Background: a two-phase stepper motor makes 200 steps a turn. Its rotor has four toothed iron packs, each 17 mm long and built of 34 thin layers; this is the layer for 33 of them. The other is an end sheet, a part of its own, with holes right through in place of the pegs.

- Stator: bore 50 mm, teeth every 7.2 degrees with gaps 1.9 mm wide. The air gap is 0.1 mm after grinding.
- Shaft: seat 20.05 mm, on which the packs are pressed, with one groove 3 mm wide and 1.4 deep along it.
- The two middle packs must stand half a tooth pitch, 3.6 degrees, off the outer two. All four use the same groove.
- Each pack must reach the press as one block, and must not go on the wrong way round.
- The complete rotor should stay below 3 kg cm² of inertia.
- 2,640,000 layers a year.

I stamp the layer from 0.5 mm electrical steel in a progressive die. Five half-sheared pegs clinch each one to the last. The end sheet, which starts each pack, has no pegs to hold it to the pack before, so a whole pack drops out.

Two hundred steps with two phases need 200 / 4 = 50 teeth, at the stator's pitch of 7.2 degrees. The gaps match its 1.9 mm and are 1.4 mm deep after grinding. Finished diameter is 49.8 mm. A layer stamped at that size would leave nothing to grind, and truing the rotor would open the air gap past 0.1 mm. So the die stamps it at 50 mm, with gaps 1.5 mm deep, which leaves 0.1 mm a side for grinding on the shaft. The end sheet is ground along with the rest, so I ask its designer for the same 50 mm.

One shape has to give both tooth positions. A tab in the bore, 2.97 mm wide, fits the shaft's groove, and the nearest tooth gap lies 1.8 degrees to one side of it. Turned over, the pack has that gap 1.8 degrees to the other side, which makes the 3.6 degrees. One die thus serves all four packs.

Five holes of 7.5 mm at a radius of 16 mm take out iron to cut inertia. They are turned 18 degrees off the tab, so that a pin in the press's nest admits a pack one way up only. The bore is 20 mm, 0.05 tight on the seat.

The part in CadQuery (millimetres):

```python
"""Rotor lamination."""

import cadquery as cq

SHEET = 0.5
BORE = 50
INTERLOCK = (4, 3, 0.25)  # length, width and height of the half-sheared pegs that lock each sheet to the next; they lie along the flux
TEETH = 50
TOOTH_PITCH = 360 / TEETH
AIR_GAP = 0.1  # between ground teeth; the play of spigots, pockets and bearings takes 0.075 of it at worst
ROTOR_D = BORE - 2 * AIR_GAP  # after grinding
GRIND_STOCK = 0.1  # left on each side by the die, and ground off on the shaft
ROTOR_GAP_W = 1.9
ROTOR_GAP_DEPTH = 1.4  # after grinding
TAB_W = 2.97  # clocks each sheet within 0.1 degree
TAB_H = 1.2
ROTOR_HOLES = (5, 16, 7.5)  # count, radius and diameter; they bring the complete rotor's inertia to 2.8 kg cm2
ROTOR_HOLE_TURN = 18  # off the tab, so that a pin of the press's nest admits a pack one way up only
CORE_D = 20  # the bore of the rotor packs

ROTOR_LOCKS = (ROTOR_HOLES[1], ROTOR_HOLES[0], 90 + ROTOR_HOLE_TURN + 180 / ROTOR_HOLES[0])  # between the holes


def rotor_gaps():
    """The gaps lie a quarter pitch off the tab, so that a segment that is turned over stands half a pitch on."""
    return (
        cq.Workplane("XY")
        .polarArray(ROTOR_D / 2, 90 + TOOTH_PITCH / 4, 360, TEETH)
        .slot2D(2 * ROTOR_GAP_DEPTH, ROTOR_GAP_W)
        .extrude(SHEET)
    )


def rotor_tab():
    return (
        cq.Workplane("XY")
        .center(0, CORE_D / 2)
        .rect(TAB_W, 2 * TAB_H)
        .extrude(SHEET)
        .edges("|Z")
        .fillet(0.4)
    )


def rotor_lightenings():
    count, radius, diameter = ROTOR_HOLES
    return (
        cq.Workplane("XY")
        .polarArray(radius, 90 + ROTOR_HOLE_TURN, 360, count)
        .circle(diameter / 2)
        .extrude(SHEET)
    )


def interlocks(z):
    length, width, height = INTERLOCK
    radius, count, start = ROTOR_LOCKS
    return (
        cq.Workplane("XY", origin=(0, 0, z))
        .polarArray(radius, start, 360, count)
        .rect(length, width)
        .extrude(height)
    )


sheet = (
    cq.Workplane("XY")
    .circle(ROTOR_D / 2 + GRIND_STOCK)
    .circle(CORE_D / 2)
    .extrude(SHEET)
    .union(rotor_tab())
    .cut(rotor_gaps())
    .cut(rotor_lightenings())
    .cut(interlocks(0))
    .union(interlocks(SHEET))
)

result = sheet
```
